Someone will trip over the lead of our window robot. Your part grips it just inside the housing, so that a 60 N tug never reaches the solder or plugs.

The lead is round, PVC covered and 4 mm thick, and lies on a narrow saddle. Take the saddle's top as zero. Two bosses, 4.8 across, stand at 4.9 mm on either side of the lead's centre line, and their tops are at 3.3. They have holes 5.5 deep for 2.2 x 6.5 screws. A grommet's flange ends 2.8 mm from the bosses' centre line, on the outer side.

Assume a friction of 0.4 between lead and plastic. The place is dry but warm. One per robot, 50,000 a year.

A flat bar across both bosses does the job. The bosses stop it 3.3 above the saddle, so a 4 mm lead is squeezed by 0.7 however hard the screws are driven. A lead that comes 0.1 thinner gets only 0.6.

The lead is gripped from two sides, so 60 N needs 60/(2 x 0.4) = 75 N of squeeze. On a span of 9.8 that bends the bar by 75 x 9.8/4 = 184 N mm. With a section of 5 x 2 the stress is 184/3.33 = 55 MPa, which calls for glass-filled nylon. The gate is at one end, so the fibres lie along the bar, where the bending is. Whether 0.7 of squeeze really gives 75 N depends on the lead's cover and must be tested, with the thinnest lead that may be supplied.

The bar is 14.8 long with round ends that match the bosses, and its 5 mm width clears the grommet by 0.3. Through 2 mm of bar, each screw keeps 4.5 in its boss.

The part in CadQuery (millimetres):

```python
"""Lead clamp, drawn at its place in the robot: the saddle's top is at z = 51, the lead runs along x at y = 0, and -x is outward."""

import cadquery as cq

SMALL_BOSS_D = 4.6
SMALL_CLEAR_D = 2.5
LEAD_D = 4
LEAD_Z = 53
CLAMP_X = -121.6
CLAMP_Y = 4.9
CLAMP_T = 2
LEAD_SQUEEZE = 0.7
CLAMP_SCREWS, CLAMP_Z = [(CLAMP_X, CLAMP_Y), (CLAMP_X, -CLAMP_Y)], LEAD_Z + LEAD_D / 2 - LEAD_SQUEEZE

width = SMALL_BOSS_D + 0.4

clamp = (
    cq.Workplane("XY", origin=(0, 0, CLAMP_Z))
    .pushPoints([(CLAMP_X, 0)])
    .slot2D(2 * CLAMP_Y + width, width, 90)
    .pushPoints(CLAMP_SCREWS)
    .circle(SMALL_CLEAR_D / 2)
    .extrude(CLAMP_T)
)

result = clamp
```
